- Carries the slide on a microscope and moves it to and fro. 2,000 a year.
- Datum: optical axis and top face; depths go down.
- Below: a base with a 60 degree dovetail, 89 mm wide at 10.5 mm depth and narrowing to 15 mm. Its loose strip needs 3 mm more on the left. Travel is 32 mm forward, 23 mm back.
- Condenser, fixed on the axis: 18 mm across down to 4.8 mm, then widening to 26 mm at 8.5 mm.
- Slide carriage: a bar 13 mm wide, centred 51.5 mm behind the axis, grooved to 10.3 mm between 1.65 and 3.75 mm depth. It runs sideways, 37.5 mm each way, with a rack under it down to 8 mm.
- Its drive pinion, 8 mm across, rises at 64 mm right, 42 mm back.
- The pinion's knob block hangs below on two M3 screws, 66.5 mm right, 29 and 55 mm back.
- Stops: an M3 screw in the base, 33 mm left, 10 mm back, stands up to 8.5 mm depth and ends the travel to and fro. An M3 set screw in the plate, 52 mm right, 53.9 mm back, ends the carriage's.
- An M4 spring plunger from the rear edge, 20 mm left at 4.6 mm depth, presses on the carriage. Three M2.5 set screws from the left, 42 and 7 mm back and 28 mm forward at 12.75 mm depth, press on the loose strip.
- Verniers at the left edge and behind the carriage need millimetre scales.
- Wiped with ethanol; immersion oil.

Two crossed guides in one plate decide the thickness. The dovetail takes the lowest 4.5 mm and the carriage channel the upper 8.3 mm. At 15 mm, 2.2 mm of metal is left where they cross, save at the rear end of the condenser's pocket.

The plate is milled from aluminium 6061-T6, 142 x 132 mm, so that both guideways and both scales share one set of datums. Hard anodising gives the sliding faces a wear layer and resists wiping.

Two tongues in the channel enter the carriage's grooves with 0.05 mm of play. The opening for the light is 30 mm wide and 74 mm long: the travel of 55 mm plus 9.5 mm at each end for the 18 mm top of the condenser. A longer pocket from below, 83 mm, clears its 26 mm shoulder without taking more of the top face. Its rear end opens 1.1 mm into the carriage channel, and a bar 3.4 mm wide and 4.5 mm high carries the front tongue there.

A 9 mm hole admits the pinion. A slot, threads for screws and 0.12 mm deep scale lines complete it.

The model, in CadQuery:

```python
"""Stage plate. Z runs up the optical axis, with the top face at z = 178; X is to the right and Y to the back."""

from math import radians, tan
import cadquery as cq

RIGHT = (1, 0, 0)
FRONT = (0, -1, 0)
UP = (0, 0, 1)
COARSE = {2.5: 0.45, 3: 0.5, 4: 0.7}  # metric thread pitches
GIB_ROOM = 3
BEVEL = tan(radians(30))  # all dovetails are 60 degrees
STAGE_W, STAGE_Y, STAGE_Z = 142, (-63, 69), (163, 178)
BED_W, BED_Z = 89, (161.5, 167.5)
Y_RANGE = (-32, 23)
POST = (64, 42)
RAIL_Y = 51.5
RAIL_Z = (172.5, 178.1)
TONGUE_Z = (174.3, 176.3)
X_STOP, Y_STOP = (52, 53.9), (-33, 10)
X_VERNIER = 15


def mirrored(points):
    """The whole outline from its right half."""
    return [*points, *[(-x, y) for x, y in points[::-1]]]


def drilled(d, depth, along, at, tap=None, tap_depth=0):
    """A hole with a drill point, and a wider threaded part if tapped."""
    thread = [(0, 0), (tap / 2, 0), (tap / 2, tap_depth), (d / 2, tap_depth)] if tap else [(0, 0), (d / 2, 0)]
    profile = [*thread, (d / 2, depth), (0, depth + 0.3 * d)]
    hole = cq.Workplane("XZ").polyline(profile).close().revolve(360, (0, 0, 0), (0, 1, 0))
    return hole.val().moved(cq.Plane(origin=at, normal=along).location)


def tapped(d, depth, along, at):
    return drilled(d - COARSE[d], depth + 2 * COARSE[d], along, at, tap=d, tap_depth=depth)


def pocket(x0, x1, y0, y1, r, z0, z1):
    block = cq.Workplane("XY").box(x1 - x0, y1 - y0, z1 - z0, centered=False)
    return block.edges("|Z").fillet(r).translate((x0, y0, z0))


def dovetail(width, y_wide, y_narrow, gib=0):
    """gib: more room on the left."""
    return [(x - gib * (x < 0), y) for x, y in mirrored([(width / 2, y_wide), (width / 2 - abs(y_narrow - y_wide) * BEVEL, y_narrow)])]


APERTURE = (-15, 15, -Y_RANGE[1] - 9.5, -Y_RANGE[0] + 9.5, 9)
Y_GROOVE = (Y_STOP[1] - Y_RANGE[1] + 0.5, Y_STOP[1] - Y_RANGE[0] - 0.5)
Y_TICKS = [(y, 4 if y % 5 == 0 else 2.5) for y in range(-45, 21)]  # y and length
X_TICKS = [(x, 5 if x % 5 == 0 else 3.5) for x in range(X_VERNIER - 42, X_VERNIER + 43)]
TICK_DEPTH, RAIL_FLOOR, RAIL_EDGE = 0.12, 169.7, RAIL_Y + 6.6
NOSE_ROOM, NOSE_ROOF = (-15, 15, -Y_RANGE[1] - 14, -Y_RANGE[0] + 14, 5.5), 173.5  # for the condenser's shoulder

low, top = STAGE_Z


def engraved(plane, ticks, inward):
    """V-shaped marks in the top face, from the plane inward."""
    marks = []
    for at, length in ticks:
        section = [(at - TICK_DEPTH, top), (at, top - TICK_DEPTH), (at + TICK_DEPTH, top)]
        marks.append(plane.polyline(section).close().extrude(inward * length, combine=False).val())
    return cq.Compound.makeCompound(marks)


plate = (
    cq.Workplane("XY")
    .box(STAGE_W, STAGE_Y[1] - STAGE_Y[0], top - low, centered=(True, False, False))
    .translate((0, STAGE_Y[0], low))
    .edges("|Z and <Y")
    .fillet(12)
)
plate = plate.cut(cq.Workplane("XZ").polyline(dovetail(BED_W, BED_Z[1], low, GIB_ROOM)).close().extrude(80, both=True))
plate = plate.cut(pocket(*APERTURE, low, top))
plate = plate.cut(pocket(*NOSE_ROOM, low, NOSE_ROOF))

track = mirrored([(6.6, RAIL_FLOOR), (6.6, TONGUE_Z[0]), (5.2, TONGUE_Z[0]), (5.2, TONGUE_Z[1]), (6.6, TONGUE_Z[1]), (6.6, top)])
plate = plate.cut(cq.Workplane("YZ", origin=(0, RAIL_Y, 0)).polyline(track).close().extrude(80, both=True))

plate = plate.cut(cq.Workplane("XY", origin=(*POST, low)).circle(9 / 2).extrude(RAIL_Z[0] + 0.1 - low))
plate = plate.cut(
    cq.Workplane("XY", origin=(Y_STOP[0], sum(Y_GROOVE) / 2, low))
    .slot2D(Y_GROOVE[1] - Y_GROOVE[0] + 4, 4, 90)
    .extrude(170 - low)
)

plate = plate.cut(engraved(cq.Workplane("YZ", origin=(-STAGE_W / 2, 0, 0)), Y_TICKS, 1))
plate = plate.cut(engraved(cq.Workplane("XZ", origin=(0, RAIL_EDGE, 0)), X_TICKS, -1))

holes = [tapped(3, 8, UP, (66.5, POST[1] + y, low)) for y in (-13, 13)]
holes.append(tapped(3, 8, UP, (*X_STOP, low)))
holes.append(tapped(4, 14, FRONT, (-20, STAGE_Y[1], 173.4)))

# gib screws: clearance from the left side, then thread into the dovetail
gib_x = (BED_Z[1] - low) / 2 * BEVEL - BED_W / 2 - 14
gib_z = (BED_Z[1] + low) / 2
for y in (42, 7, -28):
    holes.append(drilled(2.5 + 0.4, STAGE_W / 2 + gib_x + 0.5, RIGHT, (-STAGE_W / 2, y, gib_z)))
    holes.append(tapped(2.5, 12, RIGHT, (gib_x, y, gib_z)))

for hole in holes:
    plate = plate.cut(cq.Workplane(obj=hole))

result = plate
```
